Please design the main member of a gantry loader. It rests on columns at x = ±2,100 mm, measured from its middle, and is 4,500 mm long with its 6 mm end plates. A 515 kg carriage runs along the front, twisting it by 1.6 kN m and pushing it lengthwise with up to 3,820 N.

On the front sit 36 mm wide, 13 mm thick rail pads at z = ±168, with 44 M8 screws each at 80 pitch, and a rack pad at z = 110, with 26 M8 at 125 pitch about x = -75. Also on the front: M10 end stops at x = -1,805 and 1,675, z = -10 ±40; M8 switch dogs at (-1,712 ±25, 50) and (860 ±25, -57). On top: M8 cams at x = -1,525 and 845, ±125, 50 mm forward of centre. On the back: M8 tray brackets at x = 700, 1,140, 1,580 and 2,020, ±20, z = -165. Six cables and a hose rise from the right column, 40 mm behind centre, and leave at the back at (295, -72). We need 60 a year.

Twist matters more than bending here, so I take a closed box: S235 hollow section, 300 wide, 400 high, 10 mm wall, sawn to 4,488 mm. J is 3.8 × 10⁸ mm⁴, and 1.6 kN m at midspan turns it only 0.00006 rad. The load bends it 0.12 mm.

The height follows from the rail pads. Their outer edges lie at 186 mm. With the 12 mm corners drawn, the flat face would end at 188, but sections with a 10 mm wall are rounder: about 15 mm if hot-finished, 20 to 30 mm if cold-formed. So the section must be ordered hot-finished, with corners of 20 mm at most. The pads then overhang the flat by up to 6 mm, over a gap of at most 0.9 mm, which the weld fills. The 10 mm wall and the 13 mm pad together give the rail screws 23 mm of thread.

Cables enter through a 90 mm hole in the underside, over the right column, and leave through another at the back; a like hole lies over the left column. Two 130 mm hand holes in the back, at x = 100 and 2,100, let a fitter guide them round the bends; four M5 threads round each take a cover. The pads are welded on, and all screw holes are tapped afterwards, so that heat doesn't shift them.

The model, in CadQuery:

```python
"""Beam."""

import math
import cadquery as cq

THIN_T = 3
WALL_T = 6
BEAM_L = 4500
BEAM_D = 300
BEAM_H = 400
BEAM_WALL, BEAM_R = 10, 12
X_RAIL_L, X_RAIL_Z = 3480, 168
X_DOGS = ((-1712, 50), (860, -57))
BEAM_PORT_D, BEAM_PORT_X, BEAM_CABLE_Y = 90, 295, 40
HAND_HOLE_D = 130
HAND_SCREW = 70
BEAM_HAND_HOLES = ((100, 0), (2100, 60))
COLUMN_W = 300
COLUMN_X = (BEAM_L - COLUMN_W) / 2
X_GUIDE_PITCH = 80  # size 30
MODULE = 3
TOOTH_PITCH = math.pi * MODULE
RACK_PITCH_H = 26
RACK_HOLE_H = 11
RACK_HOLE_PITCH = 125
X_RACK_TEETH = 348
X_RACK_START = -1715
X_RACK_Z = 95
ZONE_SWITCH_AT = (-340, -50)
NUT_PITCH = 50
X_END, X_BUFFER_TIPS, X_BUFFER_Z, X_BUFFER = 1285, (-1750, 1620), -10, (50, 40, 10)
X_ZONE = 250
X_CAM_L = 300
X_CAM_SCREWS = 250
STOP_BLOCK = (30, 110, 50)
STOP_SCREW = 40
ANCHOR_DROP = 38
X_CHAIN_FIXED = (600, -72)
TRAY_BRACKET_XS = (700, 1140, 1580, 2020)
TRAY_SCREW = (20, 52)
TRAY_Z = X_CHAIN_FIXED[1] - ANCHOR_DROP - THIN_T


def corners(x, y, about=(0, 0)):
    return [(about[0] + i * x, about[1] + j * y) for i, j in ((-1, -1), (1, -1), (1, 1), (-1, 1))]


def row(length, pitch, margin=15):
    """As many evenly spaced places as fit on a length, about its middle."""
    count = int((length - 2 * margin) // pitch) + 1
    return [(k - (count - 1) / 2) * pitch for k in range(count)]


def rack_holes(teeth):
    return [teeth * TOOTH_PITCH / 2 + x for x in row(teeth * TOOTH_PITCH, RACK_HOLE_PITCH, 30)]


TUBE_L = BEAM_L - 2 * WALL_T
RACK_PAD_Z = X_RACK_Z + RACK_PITCH_H - RACK_HOLE_H
X_RACK_SCREWS = [(X_RACK_START + x, RACK_PAD_Z) for x in rack_holes(X_RACK_TEETH)]
X_RAIL_SCREWS = [(x, side * X_RAIL_Z) for side in (-1, 1) for x in row(X_RAIL_L, X_GUIDE_PITCH)]
STOP_XS = [tip + side * (X_BUFFER[1] + STOP_BLOCK[0] / 2) for tip, side in zip(X_BUFFER_TIPS, (-1, 1))]
STOP_SCREWS = [(x, X_BUFFER_Z + side * STOP_SCREW) for x in STOP_XS for side in (-1, 1)]
X_DOG_SCREWS = [(x + side * NUT_PITCH / 2, z) for x, z in X_DOGS for side in (-1, 1)]
X_CAM_XS = [ZONE_SWITCH_AT[0] + side * (X_END - X_ZONE + X_CAM_L / 2) for side in (-1, 1)]
TRAY_SCREWS = [(x + side * TRAY_SCREW[0], TRAY_Z - TRAY_SCREW[1]) for x in TRAY_BRACKET_XS for side in (-1, 1)]

bore = (
    cq.Workplane("XY")
    .box(TUBE_L, BEAM_D - 2 * BEAM_WALL, BEAM_H - 2 * BEAM_WALL)
    .edges("|X").fillet(BEAM_R - BEAM_WALL)
)
beam = (
    cq.Workplane("XY")
    .box(TUBE_L, BEAM_D, BEAM_H)
    .edges("|X").fillet(BEAM_R)
    .cut(bore)
)

# front wall: rails, rack, dogs and stops
front = cq.Workplane("XZ", origin=(0, -BEAM_D / 2, 0))
beam = (
    beam.copyWorkplane(front)
    .pushPoints(X_RAIL_SCREWS + X_RACK_SCREWS + X_DOG_SCREWS)
    .circle(8 / 2)
    .cutBlind(-BEAM_WALL)
    .copyWorkplane(front)
    .pushPoints(STOP_SCREWS)
    .circle(10 / 2)
    .cutBlind(-BEAM_WALL)
)

# back wall: cable port, hand holes with their cover screws, and tray brackets
back = cq.Workplane("XZ", origin=(0, BEAM_D / 2, 0))
beam = (
    beam.copyWorkplane(back)
    .pushPoints([(BEAM_PORT_X, X_CHAIN_FIXED[1])])
    .circle(BEAM_PORT_D / 2)
    .cutBlind(BEAM_WALL)
    .copyWorkplane(back)
    .pushPoints(BEAM_HAND_HOLES)
    .circle(HAND_HOLE_D / 2)
    .cutBlind(BEAM_WALL)
    .copyWorkplane(back)
    .pushPoints([p for hole in BEAM_HAND_HOLES for p in corners(HAND_SCREW, HAND_SCREW, hole)])
    .circle(5 / 2)
    .cutBlind(BEAM_WALL)
    .copyWorkplane(back)
    .pushPoints(TRAY_SCREWS)
    .circle(8 / 2)
    .cutBlind(BEAM_WALL)
)

# bottom wall: cable ports into the columns; top wall: cam screws
beam = (
    beam.copyWorkplane(cq.Workplane("XY", origin=(0, 0, -BEAM_H / 2)))
    .pushPoints([(side * COLUMN_X, BEAM_CABLE_Y) for side in (-1, 1)])
    .circle(BEAM_PORT_D / 2)
    .cutBlind(BEAM_WALL)
    .copyWorkplane(cq.Workplane("XY", origin=(0, 0, BEAM_H / 2)))
    .pushPoints([(x + side * X_CAM_SCREWS / 2, ZONE_SWITCH_AT[1]) for x in X_CAM_XS for side in (-1, 1)])
    .circle(8 / 2)
    .cutBlind(-BEAM_WALL)
)

result = beam
```
